A 4 mm upright that carries a glass plate on a clear display stand needs bracing against fore-and-aft bending, and two of these braces share the work, each taking about 70 N·mm when the stand is tilted 10 degrees. With the datum at the upright's mid-thickness on top of the base, each brace crosses the upright at right angles through a slot 4.2 mm wide that is open downward and ends 31 mm up, and stands in two mortises, 14.2 mm long and 4.2 mm wide, centred 25 mm before and behind the datum in a 4 mm base that reaches 50 mm each way. All joints are cemented, nothing may reach the bench below, light should pass, and 600 are needed a year.

The slots fix the thickness at 4 mm, and clear acrylic passes light and cements well. At this number the part is laser-cut from sheet.

It is a trapezium, 78 mm long at the foot, 16 mm at the top and 62 mm high: deep where the bending is greatest, and 11 mm inside the base's edges.

A 4.2 mm slot opens upward from 30.8 mm, so the two halves cross without bottoming and the foot can sit down on the base. It leaves two prongs, 21.5 mm wide at the root and 5.9 mm at the top. If one prong took the whole moment, the stress at its root would be 70 / (4 × 21.5² / 6) = 0.2 MPa, so strength does not govern.

Two tabs 14 mm wide and 3.5 mm long end 0.5 mm above the bench. The top corners are eased to 1 mm.

The part in build123d (millimetres):

```python
"""Gusset."""

from build123d import *

SHEET = 4
JOINT_PLAY = 0.2  # over the gauged sheet; 0.1 a side draws the cement in and holds it
JOINT_W = SHEET + JOINT_PLAY
TAB_H = 3.5  # tabs end clear of the bench
GUSSET_TAB, GUSSET_TAB_PITCH = 14, 50
EASE_R = 1
GUSSET_FOOT, GUSSET_TOP, GUSSET_H = 78, 16, 62
HALVING_H = GUSSET_H / 2

with BuildPart() as gusset:
    with BuildSketch() as outline:
        Polygon((-GUSSET_FOOT / 2, 0), (GUSSET_FOOT / 2, 0),
                (GUSSET_TOP / 2, GUSSET_H), (-GUSSET_TOP / 2, GUSSET_H), align=None)
        fillet(outline.vertices().group_by(Axis.Y)[-1], EASE_R)
        # Tabs into the base, and a halving slot open upward that never bottoms
        with GridLocations(GUSSET_TAB_PITCH, 0, 2, 1):
            Rectangle(GUSSET_TAB, TAB_H, align=(Align.CENTER, Align.MAX))
        with Locations((0, HALVING_H - JOINT_PLAY)):
            Rectangle(JOINT_W, GUSSET_H, align=(Align.CENTER, Align.MIN), mode=Mode.SUBTRACT)
    extrude(amount=SHEET)

result = gusset.part
```
